Design the swinging half of a wrist cuff. The origin is its hinge; x points away from the lock, and angles are measured at the hinge.
- It turns on a 4 mm shoulder, between steel plates 2.4 mm apart, and when empty passes right round between them.
- With the fixed half it bounds a round opening of 51 mm, centred at (−32, 0), at the closest normal setting. From there it opens in steps, with at least 10 settings in all, to a girth of 180 mm or more.
- The pawl has two teeth, 2.8° apart, the first 15° below the line to the lock. They reach in to 61.9 mm from the hinge. Their steep sides lean by 0.4° over 2 mm of depth.
- The lock's wall begins 65 mm from the hinge.
- Its free end must find the gap by itself, though it may stray 0.9 mm sideways. Chamfers inside the plates, at 30°, widen the gap to about 4 mm where it enters.
- The wrist may press on it with 300 N.
- Sweat and skin; 40,000 a year.

Settings and strength both come from one flat blank. The teeth lie on an arc about the hinge, with roots at 61.8 mm and tips at 63.8, so every notch but the last engages alike. There are 17 at 2.8°. Fourteen of them take the opening from 160 to 200 mm of girth; the rest close it further.

The steep flanks are undercut to match the pawl, so that a pull draws it in. Tips and roots are rounded to 0.3 mm.

A wrist force of 300 N acts at most 32 mm from the hinge and puts 152 N on the teeth. The arm, 2.2 mm thick and 8.8 mm wide at its narrowest, bends most at the widest setting, where the teeth pull 44 mm from its middle: with about 6,700 N mm, or 236 MPa. Hardened C45 bears that easily, and the teeth resist wear.

The thickness leaves 0.2 mm of side play. Both faces taper at 12° to a nose 0.8 mm thick, which may stray 1.6 mm and still enter between the plates' chamfers. The hinge hole is 4.25 mm. The bow is blanked, tapered, hardened, tumbled, plated and baked.

CAD program (CadQuery, mm):

```python
"""Bow. Its hinge lies at PIVOT, (83, 0), not at the program's origin."""

import math

import cadquery as cq

CHEEK_T = 1.5
BOW_T = 2.2
SHEET = 1.2
GAP = 2 * SHEET  # two spacers lie between the cheeks
CASE_T = GAP + 2 * CHEEK_T
PIVOT, BOSS_R, OPENING_R = cq.Vector(83, 0), 6.5, 25.5  # 14 notches open it from a round 51 to an oval 51 x 71, of 200 girth
JAW_R = BOSS_R + 2 * OPENING_R  # inner edge of the case and of the bow's tail, about the pivot
PIVOT_D = 4
RUNNING_PLAY = 0.25
BOW_R, HEEL_ANGLE = 34.5, -28.5
ROOT_R, TIP_R, FIRST_TOOTH, TOOTH_PITCH = 61.8, 63.8, -23.4, 2.8
TEETH, TOOTH_ROUND, CHIN_ANGLE, NOSE_ANGLE, NOSE_R = 17, 0.3, 13, 26, 60.5
NOSE_LAND, NOSE_TAPER = 0.3, 12  # both faces taper to the nose, so that it finds the slot
HOOK = 0.4  # undercut of the steep flank, so that a pull seats the pawl


def polar(radius, angle):
    return cq.Vector(radius * math.cos(math.radians(angle)), radius * math.sin(math.radians(angle)))


def on_bow(radius, angle):
    return PIVOT + polar(radius, 180 - angle)


def near(body, *points):
    """The upright edges at the given corners of the outline."""
    edges = body.edges("|Z").vals()
    return body.newObject([min(edges, key=lambda e: (e.Center() - point).Length) for point in points])


def ratchet(first, count):
    """Root and tip of each tooth: a steep flank, then a ramp to the next root."""
    angles = [first + k * TOOTH_PITCH for k in range(count)]
    return [point for a in angles for point in (on_bow(ROOT_R, a + HOOK), on_bow(TIP_R, a))]


NOSE = on_bow(JAW_R, NOSE_ANGLE), on_bow(TIP_R + BOW_T, NOSE_ANGLE)
NOSE_BEVELS = [(NOSE, (BOW_T + side * NOSE_LAND) / 2, side * NOSE_TAPER) for side in (1, -1)]


def lead_in(edge, z, angle):
    """What a bevel takes off. The metal lies left of the edge and rises from z; a negative angle bevels the underside."""
    along = edge[1] - edge[0]
    left = cq.Vector(0, 0, 1).cross(along)
    return (
        cq.Workplane(cq.Plane(edge[0] + cq.Vector(0, 0, z), left, along))
        .transformed(rotate=(0, 0, angle))
        .moveTo(0, math.copysign(GAP / 2, angle))
        .rect(2 * CASE_T, GAP)
        .extrude(along.Length)
    )


teeth = ratchet(FIRST_TOOTH, TEETH)
heel, nose, chin = on_bow(ROOT_R, HEEL_ANGLE), on_bow(NOSE_R, NOSE_ANGLE), on_bow(JAW_R, CHIN_ANGLE)
rim, wrist, jaw = on_bow(-BOSS_R, 0), on_bow(BOSS_R, 0), on_bow(JAW_R, 0)
back = rim - cq.Vector(BOW_R, BOW_R)
heel_arc = cq.Edge.makeTangentArc(back, cq.Vector(-1, 0), heel)

bow = (
    cq.Workplane("XY")
    .moveTo(heel.x, heel.y)
    .threePointArc(heel_arc.positionAt(0.5), back)
    .tangentArcPoint(rim, relative=False)
    .tangentArcPoint(wrist, relative=False)
    .tangentArcPoint(jaw, relative=False)
    .tangentArcPoint(chin, relative=False)
    .tangentArcPoint(nose, relative=False)
    .polyline(teeth[::-1], includeCurrent=True)
    .close()
    .moveTo(PIVOT.x, PIVOT.y)
    .circle((PIVOT_D + RUNNING_PLAY) / 2)
    .extrude(BOW_T)
)
bow = near(bow, *teeth).fillet(TOOTH_ROUND)
bow = near(bow, heel, nose).fillet(BOW_T / 2)
for bevel in NOSE_BEVELS:
    bow = bow.cut(lead_in(*bevel))

result = bow
```
